The long side of a pallet shuttle needs a cover over its wheels and chains. It joins the end covers at y = ±500 mm from the middle and a shoulder sheet whose top is 168 mm above the rails. Four wheels of 125 mm diameter stand 4 mm behind it, with centres 62.5 mm up at y = ±251 and ±414 mm; they should come off sideways with the cover in place. Guide rollers stick out below it at both ends, up to 26 mm above the rails. A distance sensor at y = -168 mm, 128 mm up, snaps into a 27 x 15 mm window in 2 mm sheet. Each vehicle has two sides, so 400 a year.

This is a flat sheet, laser-cut from 2 mm DC01, the thickness that the sensor's catches need. It is welded to its neighbours and powder coated with them, so it needs no flanges or screws.

It is 1,000 mm long and runs from 28 to 168 mm above the rails. The lower edge passes 2 mm over the guide rollers.

Each wheel has an arch of 72.5 mm radius about its own centre, open at the bottom. That is 10 mm more than the wheel's radius, enough to draw the wheel out sideways. Between the two arches of a pair a strip about 18 mm wide remains, and 33 mm of sheet stays above all four, which ties the skirt together.

The window lies between the inner arches. The same piece, turned half round, fits the other side, so one cut pattern serves both.

The part in CadQuery (millimetres):

```python
"""Side skirt, drawn flat as it sits on the right: x is the shuttle's y, y is the height above the rails, z points outward."""

import cadquery as cq

SHEET = 2
SIDE_HEM_Z = 28
SHOULDER_Z = 168
SEAM_Y = 500  # where the end skirts meet the side skirts
ARCH_R = 72.5
PORT_W, PORT_H = 27, 15
SIDE_PORT_AT = (-168, 128)  # on the right; the left skirt is the same one turned round
WHEEL_D = 125
LANE_Z = WHEEL_D / 2
OUTER_Y = 414
INNER_Y = 251.25


def arch(skirt, x, z, radius):
    """A wheel arch, open downward, cut from the skirt."""
    return skirt.cut(
        cq.Workplane("XY")
        .moveTo(x, z - 100)
        .slot2D(200 + 2 * radius, 2 * radius, 90)
        .extrude(SHEET)
    )


skirt = (
    cq.Workplane("XY")
    .moveTo(0, (SIDE_HEM_Z + SHOULDER_Z) / 2)
    .rect(2 * SEAM_Y, SHOULDER_Z - SIDE_HEM_Z)
    .extrude(SHEET)
)
for y in (-OUTER_Y, -INNER_Y, INNER_Y, OUTER_Y):
    skirt = arch(skirt, y, LANE_Z, ARCH_R)
skirt = skirt.cut(
    cq.Workplane("XY").moveTo(*SIDE_PORT_AT).rect(PORT_W, PORT_H).extrude(SHEET)
)

result = skirt
```
